Torque of up to 900 N m, reversing, must pass from a flexible coupling to a hollow spindle. Distances are behind the spindle's end face. The spindle is 90 mm outside and 58 mm inside; a bearing shim, 90 × 100 mm, lies 3 mm in front of that face and must be pressed forward. A seal for a 100 mm shaft reaches 9.5 mm back.

The coupling's other half ends at 28.5 mm and has eight bushes for 12 mm pins on a 59 mm radius. A 55 mm shaft passes through the middle. Two inductive switches look at a 150 mm rim, 18.5 mm back, from opposite sides; they must detect mid-swing and 140° either way. Two pieces a year are needed.

One turned piece of C45 can drive the spindle, load the bearing and carry the seal. Its 100 mm neck is the seal's track, and is plunge-ground after turning, to Ra 0.2 to 0.8 µm. A 90.05 mm counterbore, 3 mm deep, centres it on the spindle, and the rim round that counterbore presses the shim.

Ten M8 screws of class 12.9 on a 37.5 mm radius carry the torque by friction: 10 × 25 kN × 0.15 × 0.0375 m = 1,400 N m. Two 8 mm dowels locate the joint. The heads sink into a recess of 92 × 8.5 mm, clear of the coupling's other half, and the 58 mm bore passes the shaft.

The disc is 150 mm across and 14 mm thick. Each pressed pin takes 900 / (8 × 0.059) = 1.9 kN, which is a mean of 11.4 MPa on its hole. The bush pulls 9.5 mm behind the disc, 16.5 mm from the middle of the hole, so the hole's edge takes 11.4 × (1 + 6 × 16.5 / 14) = 92 MPa, well below C45's yield point of about 300 MPa. The marks for the switches are in the rim: two shallow 10 mm holes, 80° apart, and midway between them a slot, 20 × 10 mm and 4 mm deep. The switch for mid-swing also meets the holes, 40° either side of the slot, and a third hole in the slot's place would give it the same signal as they do. The slot spans 15.3° of the rim and a hole 7.6°, so one whole signal proves mid-swing by its length: before the first swing the control must measure it from edge to edge, and take the middle of the long one.

CAD program (CadQuery, mm):

```python
"""Drive flange. Z runs forward along the axis; the spindle's end face is at z = 145.5."""

from math import cos, radians, sin
import cadquery as cq

CLEARANCE = {3: 3.4, 4: 4.5, 5: 5.5, 6: 6.6, 8: 9, 10: 11, 12: 13.5}
DRILL_POINT = 0.3  # height of a 118 degree point, in diameters
LEAD_IN = 0.4  # chamfer at the mouth of a reamed hole
PRESS = 0.03


def polar(r, angle, centre=(0, 0)):
    return centre[0] + r * cos(radians(angle)), centre[1] + r * sin(radians(angle))


def circle_of(r, count, first=0):
    return [polar(r, first + 360 * k / count) for k in range(count)]


GEAR_SHAFT_D = 55
COUPLING_D = 150
COUPLING_FACE = 117
COUPLING_PINS = circle_of(59, 8, 22.5)
COUPLING_PIN_D = 12
FLANGE_BACK, FLANGE_T, FLANGE_BORE, FLANGE_RECESS, FLANGE_PILOT = COUPLING_FACE + 3, 14, GEAR_SHAFT_D + 3, (92, 8.5), 3
FLANGE_DOWELS, FLANGE_SCREWS = circle_of(37.5, 2), [spot for k, spot in enumerate(circle_of(37.5, 12)) if k % 6]  # ten M8 at 25 kN carry 1400 N m by friction
FLANGE_DOWEL_D = 8
BEARING_BORE = 90
BEARING_ZS = (150, 192)
SEAL_BORE = 100
SHIM_T = 1.5  # its thickness is picked to set the bearings' preload
SPINDLE_END = BEARING_ZS[0] - SHIM_T - FLANGE_PILOT
OVERRUN = 140  # from the bottom of the swing
SWITCH_Z = FLANGE_BACK + FLANGE_T / 2
FLANGE_SEAT, FLANGE_TOP, FLANGE_PILOT_R = FLANGE_BACK + FLANGE_RECESS[1], SPINDLE_END + FLANGE_PILOT, BEARING_BORE / 2 + 0.025
DRIVE_FLANGE = [
    (FLANGE_RECESS[0] / 2, FLANGE_BACK),
    (COUPLING_D / 2, FLANGE_BACK),
    (COUPLING_D / 2, FLANGE_BACK + FLANGE_T),
    (SEAL_BORE / 2, FLANGE_BACK + FLANGE_T),
    (SEAL_BORE / 2, FLANGE_TOP),
    (FLANGE_PILOT_R, FLANGE_TOP),
    (FLANGE_PILOT_R, SPINDLE_END),
    (FLANGE_BORE / 2, SPINDLE_END),
    (FLANGE_BORE / 2, FLANGE_SEAT),
    (FLANGE_RECESS[0] / 2, FLANGE_SEAT),
]
MARKS = (OVERRUN - 90, 270 - OVERRUN)  # one switch reads these holes at 140 degrees either way; the opposite switch meets them 40 degrees either side of mid-swing
MARK_D, MARK_DEPTH = 10, 4
MIDDLE_MARK, MIDDLE_MARK_DEPTH = (20, 10), 4  # the slot at 90 degrees marks mid-swing; it is twice as long as a hole, so that its signal is told from theirs

INNERMOST, OUTERMOST = cq.selectors.RadiusNthSelector(0), cq.selectors.RadiusNthSelector(-1)

# turned body
part = (
    cq.Workplane("XZ")
    .polyline(DRIVE_FLANGE)
    .close()
    .revolve(360, (0, 0, 0), (0, 1, 0))
    .edges(OUTERMOST)
    .chamfer(1)
    .faces(">Z")
    .edges(OUTERMOST)
    .chamfer(1)
    .faces(">Z")
    .edges(INNERMOST)
    .chamfer(0.5)
    .faces("<Z")
    .edges(INNERMOST)
    .chamfer(0.5)
)

# screws and dowels enter at the seat, coupling pins at the back
seat = cq.Workplane("XY", origin=(0, 0, FLANGE_SEAT)).workplane(invert=True)
back = cq.Workplane("XY", origin=(0, 0, FLANGE_BACK)).workplane(invert=True)
pin_hole_d = COUPLING_PIN_D - PRESS
part = (
    part.copyWorkplane(seat)
    .pushPoints(FLANGE_SCREWS)
    .hole(CLEARANCE[8])
    .copyWorkplane(seat)
    .pushPoints(FLANGE_DOWELS)
    .cskHole(FLANGE_DOWEL_D, FLANGE_DOWEL_D + 2 * LEAD_IN, 90)
    .copyWorkplane(back)
    .pushPoints(COUPLING_PINS)
    .cskHole(pin_hole_d, pin_hole_d + 2 * LEAD_IN, 90)
)

# blind holes in the rim, with the drill's point at the bottom
floor = COUPLING_D / 2 - MARK_DEPTH
mark = (
    cq.Workplane("XY", origin=(0, 0, SWITCH_Z))
    .polyline([
        (floor - DRILL_POINT * MARK_D, 0),
        (COUPLING_D / 2 + 1, 0),
        (COUPLING_D / 2 + 1, MARK_D / 2),
        (floor, MARK_D / 2),
    ])
    .close()
    .revolve(360, (0, 0, 0), (1, 0, 0))
)
for angle in MARKS:
    part = part.cut(mark.rotate((0, 0, 0), (0, 0, 1), angle))

middle_mark = (
    cq.Workplane("XZ", origin=(0, COUPLING_D / 2 - MIDDLE_MARK_DEPTH, SWITCH_Z))
    .slot2D(*MIDDLE_MARK)
    .extrude(-2 * MIDDLE_MARK_DEPTH)  # from the slot's floor out past the rim
)

result = part.cut(middle_mark)
```
